When power fails, a brake in each large joint of a robot arm must catch the motor shaft without shocking the gear. This part is what the brake's pin catches.

- It turns freely on a 30 mm shaft, between two bronze plates of 44 mm diameter that turn with the shaft. A spring presses the stack together with 500 N, in one joint of three with 250 N; friction is about 0.2.
- It must slip between 2.3 and 5.7 N m, and at 250 N between 1.2 and 2.8 N m.
- The pin is 4.9 mm thick, parallel to the shaft, with its middle 29 mm from the axis. Its tip drops from 3 mm above the lower plate to level with it. When lifted, it must clear this part by at least 0.5 mm.
- The housing round it has a 64 mm bore.
- The shaft may run at 3000 rpm when the pin drops.
- 1,200 a year.

Slip torque comes from the ring that the bronze plates clamp. With a 30.2 mm bore and a 44 mm body, friction acts at about 18.5 mm: 2 × 0.2 × 500 × 18.5 = 3.7 N m, and half of that at 250 N, both inside their windows.

Four teeth reach out to a radius of 30 mm, past the pin's middle and 2 mm short of the housing. They leave gaps of about 41 mm at the pin's circle, which give the pin about 4 ms to fall in at 3000 rpm; more teeth would shorten that time.

At slip the pin presses with 3700 / 29 = 128 N. The teeth taper outward and are about 7 mm wide at the root, where bending gives roughly 50 N/mm². The first blow is far harder, for the clutch spares the pin the rotor's spin but not this part's own: ½ × 6.4 kg mm² × (314 rad/s)² = 0.31 J. If tooth and pin together yield like a spring of some 20,000 N/mm, the force peaks near √(2 × 310 × 20,000) = 3500 N, and the root sees about 1400 N/mm². The part is 2 mm thick, so the dropped pin bears on its full edge and the lifted one clears it by 1 mm.

A flat shape suits laser cutting. C45 is hardened afterwards, because the pin strikes a narrow edge, and tempered to about 50 HRC, so that the teeth don't crack. Even so the blow leaves hardly any margin: before the series is cut, samples must be stopped repeatedly from 3000 rpm and their teeth checked for bends and cracks.

The model, in CadQuery:

```python
"""Ratchet arm."""

import cadquery as cq


class Stack:
    """Shaft, brake, encoders and board behind a motor. Diameters as far as the washer, and from the ratchet on radii from the joint's axis"""

    def __init__(self, shaft, ratchet, catch):
        self.shaft = shaft  # bearing bore
        self.ratchet = ratchet  # root radius
        self.catch = catch

    tail = property(lambda s: s.shaft - 5)


ARM_STACK = Stack(shaft=35, ratchet=22, catch=29)
RATCHET_THICK = 2
RATCHET_TEETH = 4


def make_ratchet(t):
    """It turns freely on the shaft's tail, and is carried round by the two friction plates."""
    tooth = (
        cq.Workplane("XY")
        .polyline([(t.ratchet - 2, -4), (t.catch + 1, -2), (t.catch + 1, 2), (t.ratchet - 2, 4)])
        .close()
        .extrude(RATCHET_THICK)
    )
    ratchet = cq.Workplane("XY").circle(t.ratchet).extrude(RATCHET_THICK)
    for i in range(RATCHET_TEETH):
        ratchet = ratchet.union(tooth.rotate((0, 0, 0), (0, 0, 1), 45 + i * 360 / RATCHET_TEETH))
    ratchet = ratchet.edges("|Z").filter(lambda e: abs(e.Center().y) > 1).fillet(0.8)
    bore = cq.Workplane("XY").circle(t.tail / 2 + 0.1).extrude(RATCHET_THICK)
    return ratchet.cut(bore)


result = make_ratchet(ARM_STACK)
```
